Design the link that holds a swivel caster beside the rocking wheel arm of a hotel robot.

Take the middle of the wheel arm's nose as datum, on its underside. The nose is 25.4 wide and 56 long, with M6 threads 12 deep at 6.5 to either side and 20 fore and aft. The caster's swivel axis lies 61 inboard. Its top plate is 60 x 60 with 6.6 mm holes on 45 x 45, and must sit 6.35 below the nose's underside. The caster trails by 20, in any direction.

The link moves in an opening of the chassis plate (6.35 thick, its top level with the datum when the wheel arm is level) that reaches 96 inboard, 17.7 outboard and 36 fore and aft. It rocks with the wheel arm by 7 degrees either way, about a crosswise pivot 82 aft of the datum and 21.65 above it, and must not touch the edges.

Hard braking and bumps together put 780 N on the caster. Indoor floors, now and then wet from mopping. Two per robot, 2,000 a year.

Nose and caster plate lie 6.35 mm apart in height, which is a stock plate thickness, so one flat plate does the job without a bend or a weld. It is laser cut from S235 and zinc plated against wet floors.

The worst case is the caster trailing inboard. Its load then stands 81 mm from the middle, or 68.3 mm from the nose's edge. Over the full 60 mm width the stress is 780 x 68.3 / 403 mm³ = 132 MPa, against a yield of 235. Aluminium 6061 of this thickness would carry it too, but would bend three times as far.

The plate is 105.7 x 60 mm. With the wheel arm level, that leaves 5 mm to the opening inboard, 3 mm outboard and 6 mm fore and aft. Rocked 7 degrees nose down, it still clears the rear edge by 2.9 mm. Four clearance holes take the nose's screws from below, and four M6 threads hold the caster, so no nuts are needed above.

The part in CadQuery (millimetres):

```python
"""Caster arm, drawn for the right wheel arm (here the carrier); it reaches inboard, toward -x, to the caster.
The origin lies under the middle of the nose, on the link's underside, 6.35 below the brief's datum."""

import cadquery as cq

THICK = 6.35
CLEAR = {3: 3.4, 3.5: 3.9, 4: 4.5, 6: 6.6}  # clearance holes, ISO 273 medium

CARRIER_X = 125
CARRIER_T = 25.4
CASTER_PITCH = 45
CASTER_SIZE = 60
NOSE_X = 64

reach, heel = CARRIER_X - NOSE_X + CASTER_SIZE / 2, CARRIER_T / 2 + 2

arm = (
    cq.Workplane("XY")
    .center((heel - reach) / 2, 0)
    .rect(reach + heel, CASTER_SIZE)
    .extrude(THICK)
    .edges("|Z")
    .fillet(6)
    .faces(">Z")
    .workplane(origin=(0, 0, THICK))
    .rarray(13, 40, 2, 2)
    .hole(CLEAR[6])
    .faces(">Z")
    .workplane(origin=(NOSE_X - CARRIER_X, 0, THICK))
    .rarray(CASTER_PITCH, CASTER_PITCH, 2, 2)
    .hole(6)
)

result = arm
```
